- Carries a small desk robot arm and its controller, and keeps them from tipping.
- Datum: the arm's vertical turning axis; x to the rear, y to the right.
- Four M3 posts stand at x, y = ±23.5 mm, their screw heads below.
- Controller pillars, M3 from below: (90.3, -20.0), (85.2, 32.0), (57.3, 32.0) and (42.0, -18.8).
- Four self-adhesive feet, 12 mm across and 3.5 mm high.
- The 300 g of arm and load can act 41 mm to either side or 31 mm ahead.
- Two motor clamp screws above, at (-5.3, ±9.4), must be reachable with a key from below.
- Users may screw it to a bench.
- Size limit 160 x 110 mm. Indoors; 1,000 a year.

The feet decide the outline. To bear outside 41 mm at the sides and 31 mm ahead, they sit right at the edges of a plate 93 mm wide that starts 40.5 mm ahead of the axis. They then bear 46 and 37 mm out. The plate runs back to 99.5 mm to carry the controller, 140 mm in all. The corner radius is 10 mm, which a foot just fits inside.

I laser-cut it from 3 mm acrylic: it is flat, and 1,000 a year needs no tool. All screws pass through 3.3 mm holes.

A 56 mm square window, turned by 45°, opens the way to the motor's clamp screws. Turned like this, it leaves 3.6 mm of material beside each post hole. The thinnest place is at the front edge, where 2.1 mm remains. Two holes at (41.5, ±39) take bench screws. There is one spare hole at (75.5, -35).

The part in OpenSCAD (millimetres):

```openscad
// Base plate.

$fn = 96;

T = 3;  // black extruded acrylic
FREE = 3.3;  // an M3 screw passes
CORNER_R = 3;
BASE_X = [-40.5, 99.5];
BASE_W = 93;
BASE_R = 10;
DIAMOND = 56;
SPARE_HOLE = [75.5, -35];
BENCH_HOLES = [for (side = [-1, 1]) [41.5, side * 39]];  // for a user who screws it down
POST_PITCH = 47;
POSTS = [for (x = [-1, 1], y = [-1, 1]) [x * POST_PITCH / 2, y * POST_PITCH / 2]];
UNO_AT = [39.5, -34];
UNO_HOLES = [[50.8, 13.97], [45.72, 66.04], [17.78, 66.04], [2.54, 15.24]];  // in the controller board, from its corner; all four pillars are screwed on from below the plate
UNO_STANDOFFS = [for (p = UNO_HOLES) UNO_AT + p];

module holes(d, places) {
    for (p = places)
        translate(p)
            circle(d = d);
}

module block(x0, x1, y0, y1, r) {
    offset(r = r)
        offset(delta = -r)
            translate([x0, y0])
                square([x1 - x0, y1 - y0]);
}

linear_extrude(height = T)
    difference() {
        block(BASE_X[0], BASE_X[1], -BASE_W / 2, BASE_W / 2, BASE_R);
        rotate(45)
            block(-DIAMOND / 2, DIAMOND / 2, -DIAMOND / 2, DIAMOND / 2, CORNER_R);
        holes(FREE, concat(POSTS, [SPARE_HOLE], BENCH_HOLES, UNO_STANDOFFS));
    }
```
